Close the end of a gantry beam and give the carriage something to stop against. The beam is a square steel tube, 300 mm outside, with 10 mm walls and 20 mm outer corners. Its middle in depth is y = 0, and its top is the height datum. The carriage strikes a 50 mm polyurethane buffer centred at y = −110, 88 mm above the beam's top. The buffer screws on with an M10 stud, 12 mm long. In a crash allow 7 kN along the beam. A steel block on the beam's top, 35 mm high and spanning y = −130 to −60, is welded to this part on the side toward the carriage. The part itself is welded to the beam's end. The hall is dusty, and cables run inside the beam. Each machine has two, so plan for 60 a year.

One plate can do both jobs, so there is no separate bracket to line up. I cut it by laser from 20 mm S235. Its lower part is 300 mm square with the tube's own 20 mm corners, and closes the beam flush. Flush edges leave no ledge for a fillet weld, so I ask the beam's designer for a 6 mm bevel at 45° all round the outside of each tube end. That leaves 4 mm of the 10 mm wall square, to set the plate against. A bevel on the plate would have to change faces between the beam's two ends, and make two parts of one. A continuous weld in the tube's groove keeps the dust out. On the beam's top it is ground flush before the steel block goes over it. At the front a horn 90 mm wide rises 120 mm above the beam's top, enough to back the whole 50 mm buffer.

The blow bends the horn above the welded block, on a lever of 88 − 35 = 53 mm. That gives 7,000 × 53 / (90 × 20² / 6) = 62 MPa. From the beam's top it would be 103 MPa.

The inner corner at the horn's foot has the same 20 mm radius, which eases the stress there. An M10 thread through the full 20 mm takes the stud.

CAD program (OpenSCAD, mm):

```openscad
/* Beam end. Closes the beam, and rises in a horn for the buffer.

Here x is the brief's y, and y is the height over the beam's underside, so the beam's top is at y = 300.
z runs along the beam, from the middle of the plate's thickness.
The weld lies in a bevel on the tube's end, so the plate's edges stay square and fit either end.
*/

$fn = 96;

X_BUFFER = [50, 40, 10];
BEAM_TUBE = [300, 300, 10];
BEAM_FACE = BEAM_TUBE[0] / 2;
BEAM_END_T = 20;
HORN = [90, 120];
HORN_BUFFER = [40, 88];
eps = 0.01;

// Rounds outer and inner corners alike.
module fillet(r) {
    offset(r = r) offset(r = -2 * r) offset(delta = r) children();
}

half = BEAM_FACE;
top = BEAM_TUBE[1];

difference() {
    linear_extrude(BEAM_END_T, center = true)
        fillet(2 * BEAM_TUBE[2])
            polygon([
                [-half, 0],
                [half, 0],
                [half, top],
                [HORN[0] - half, top],
                [HORN[0] - half, top + HORN[1]],
                [-half, top + HORN[1]]
            ]);
    translate([HORN_BUFFER[0] - half, top + HORN_BUFFER[1], 0])
        cylinder(d = X_BUFFER[2], h = BEAM_END_T + 2 * eps, center = true);
}
```
